A robot's type, serial number and ratings must stay readable on its column for the machine's whole life. The blank for this marking lies on a flat cast pad, 100 × 66 mm with corners of 4 mm radius, in which four M3 threads stand on a rectangle of 84 × 50 mm about the pad's centre; the screw heads are 5.7 mm across. It carries no load, but foam dust is wiped off it often, and 300 blanks are needed a year.

The plate only has to lie flat, resist wiping and take a marking. Aluminium 5052 does not rust, and 15 µm of anodising hardens its surface. With four screws on a flat pad, 1 mm of thickness is enough.

It measures 94 × 60 mm, so 3 mm of pad show all round and hide small errors in the casting's outline. The corners have a 2 mm radius.

Four 3.4 mm holes match the M3 threads. Their centres lie 5 mm from the edges, so the heads stay wholly on the plate with 2 mm to spare.

The outline and the holes are cut in one pass. The plate is tumbled before it is anodised, because a hand wipes over its edges.

The model, in build123d:

```python
"""Rating plate."""

import math
from types import SimpleNamespace as Sizes
from typing import NamedTuple
from build123d import *

STOCK = 4  # left on cast faces that are machined
EDGE_BREAK = 0.4  # on cut edges that a hand meets
CLEARANCE = {3: 3.4, 4: 4.5, 5: 5.5, 6: 6.6, 8: 9, 10: 11, 12: 13.5, 16: 17.5, 20: 22, 24: 26}  # ISO 273
NOTCH = Sizes(deep=3, long=10, root_r=1.5)  # a V of 90 degrees; this plate has none
COLUMN = Sizes(low=300, deck=324, plate_r=440, plate_end=-322, wall=12, hub_r=224, blend=26, side=-122, side_wall=18, seat=-30, web=38, ring_z=342, ring_d=410,
               chin=(220, 278, 40), step_r=392, step_z=412, step_arc=(58, 138), ribs=(102, 112, 122),
               pads=(30, -115), pad_y=372, pad_wide=56, pad_holes=(467, 630), name_plate=(28, 698, 100, 66), pad_seat=38, gusset=(122, 915), gusset_hole=(152, 896, 12),
               back=(-358, 662), knee=(-398, 440), back_y=200, door_y=226, apron=136, bay=(232, 140, 50), bay_at=(60, 100), bay_slot=(204, 20),
               haunch=(-325, 172), haunch_rings=((116, 440), (110, 560, 200), (50, 628)),
               ledge=(-375, -100), ledge_y=-458, ledge_thick=30, ledge_z=442, saddle_z=368,
               beam=(360, -270, 436), beam_wall=14, beam_port=(80, -345, 368), earth=(-110, 275), niche=(34, 140), niche_wall=22,
               eyes=((252, 150, 958), (-325, 125, 662)), eye_boss=52, port_d=70, port_at=(-250, 362),
               wall_holes=((-100, 738), (-20, 780)),  # tooling holes
               hanger=(320, 108, 104), drains=((170, -370), (-40, -250), (120, -250), (-60, 262), (40, 262), (-232, 10)), clamps=((-258, -60, 0), (40, -385, 80)))
RATING_PLATE = Sizes(thick=1, margin=3, inset=8)


def front(x=0, y=0, z=0):
    return Plane((x, y, z), (0, 1, 0), (1, 0, 0))


def spun(plane, angle):
    """The plane, turned about its normal."""
    return Plane(plane.location * Rot(0, 0, angle))


def corners(long, wide):
    return [(long / 2, wide / 2), (-long / 2, wide / 2), (-long / 2, -wide / 2), (long / 2, -wide / 2)]


CENTRE = [(0, 0)]


def polygon(points):
    """A sketch through (x, y), or (x, y, radius) where the corner is rounded."""
    with BuildSketch() as sketch:
        turn = sum(a[0] * b[1] - a[1] * b[0] for a, b in zip(points, [*points[1:], points[0]]))
        Polygon(*[p[:2] for p in (points if turn > 0 else points[::-1])], align=None)
        for x, y, radius in (p for p in points if len(p) == 3):
            fillet(sketch.vertices().sort_by_distance((x, y, 0))[0], radius)
    return sketch.sketch


def oblong(x0, x1, y0, y1, radius=0):
    return polygon([(x, y, radius)[: 3 if radius else 2] for x, y in ((x0, y0), (x1, y0), (x1, y1), (x0, y1))])


def slab(sketch, plane, start, end, mode=Mode.ADD, draft=0):
    """Extrudes a sketch between two offsets of a plane; with draft it narrows toward the end."""
    face = plane.offset(start) * sketch
    faces = [f if f.normal_at().dot(plane.z_dir) * (end - start) > 0 else -f for f in face.faces()]
    return extrude(faces, abs(end - start), taper=draft, mode=mode)


def turned(profile, plane=Plane.XY, at=CENTRE, mode=Mode.ADD):
    """Revolves (diameter, z[, radius]) about the plane's normal, at each of the points."""
    section = Plane.XZ * polygon([(p[0] / 2, *p[1:]) for p in profile])
    solid = revolve(section, Axis.Z, mode=Mode.PRIVATE)
    return add([plane * Pos(*p) * solid for p in at], mode=mode)


class Flat(NamedTuple):
    """A face-milled oblong."""

    plane: Plane
    long: float
    wide: float
    at: list = CENTRE
    over: float = STOCK + 1


class Window(NamedTuple):
    """A milled oblong pocket, opening or key seat."""

    plane: Plane
    long: float
    wide: float
    radius: float
    depth: float
    cored: float = 0  # width that the blank already leaves open


class Notch(NamedTuple):
    """A V-groove along the plane's x, cut with a pointed mill."""

    plane: Plane
    long: float = NOTCH.long


class SideNotch(NamedTuple):
    """A V-groove down from the plane, in a wall that faces the plane's x."""

    plane: Plane
    depth: float

    def outline(self):
        return [(-NOTCH.deep, 0, NOTCH.root_r), (NOTCH.deep, -2 * NOTCH.deep), (NOTCH.deep, 2 * NOTCH.deep)]


def machined(features):
    """Cuts faces, seats and holes into the piece that is being built."""
    for feature in features.values():
        if isinstance(feature, Flat):
            with BuildSketch(feature.plane) as sketch:
                with Locations(*feature.at):
                    Rectangle(feature.long, feature.wide)
            extrude(sketch.sketch, feature.over, mode=Mode.SUBTRACT)
        elif isinstance(feature, Window):
            with BuildSketch(feature.plane.offset(1)) as sketch:
                SlotOverall(feature.long, feature.wide) if 2 * feature.radius == feature.wide else RectangleRounded(*feature[1:4])
            extrude(sketch.sketch, -feature.depth - 1, mode=Mode.SUBTRACT)
        elif isinstance(feature, Notch):
            half, mouth = feature.long / 2, NOTCH.deep + 1
            slab(polygon([(0, -NOTCH.deep), (mouth, 1), (-mouth, 1)]), Plane(feature.plane.location * front().location), -half, half, Mode.SUBTRACT)
            turned([(0, -NOTCH.deep), (2 * mouth, 1), (0, 1)], spun(feature.plane, 90), [(0, -half), (0, half)], Mode.SUBTRACT)
        elif isinstance(feature, SideNotch):
            slab(polygon(feature.outline()), feature.plane, 1, -feature.depth, Mode.SUBTRACT)
        else:
            turned(feature.profile(), feature.plane, feature.at, Mode.SUBTRACT)


def rim(piece, plane):
    """The outline of a piece's largest face in a plane."""
    faces = piece.faces().filter_by(GeomType.PLANE).filter_by(plane).filter_by(lambda face: plane.contains(face.center(), 0.01))
    return faces.sort_by(SortBy.AREA)[-1].outer_wire()


def break_edges(piece, rims):
    """Chamfers the outline of the face in each of the planes."""
    chamfer([edge for plane in rims.values() for edge in rim(piece, plane).edges()], EDGE_BREAK)


class Sheet(NamedTuple):
    """A flat wall of a sheet-metal piece; holes are (diameter, points)."""

    outline: list
    holes: list = []
    windows: list = []
    folds: list = []

    def sketch(self):
        with BuildSketch() as sketch:
            add(polygon(self.outline))
            for d, points in self.holes:
                with Locations(*points):
                    Circle(d / 2, mode=Mode.SUBTRACT)
            for window in self.windows:
                add(polygon(window), mode=Mode.SUBTRACT)
        return sketch.sketch


def folded(wall, thick, radius=0, plane=Plane.XY):
    slab(wall.sketch(), plane, 0, thick)
    for fold in wall.folds:
        edge = plane.location * Pos(*fold.at) * Rot(0, 0, fold.toward)
        pivot = thick + radius if fold.angle > 0 else -radius
        axis = Axis((0, 0, pivot), (0, -math.copysign(1, fold.angle), 0)).located(edge)
        revolve(edge * (Plane.YZ * oblong(-fold.wide / 2, fold.wide / 2, 0, thick)), axis, abs(fold.angle))
        folded(fold.wall, thick, radius, Plane(edge * Pos(0, 0, pivot) * Rot(0, -fold.angle, 0) * Pos(0, 0, -pivot)))


RATING_SCREWS = corners(*(side - 2 * RATING_PLATE.inset for side in COLUMN.name_plate[2:]))
RATING_SHEET = Sheet([(*p, 2) for p in corners(*(side - 2 * RATING_PLATE.margin for side in COLUMN.name_plate[2:]))], [(CLEARANCE[3], RATING_SCREWS)])
wall = RATING_SHEET
thick = RATING_PLATE.thick
radius = 0
cuts = {}
rims = {}

with BuildPart() as piece:
    folded(wall, thick, radius)
    if rims:
        break_edges(piece, rims)
    machined(cuts)

result = piece.part
```
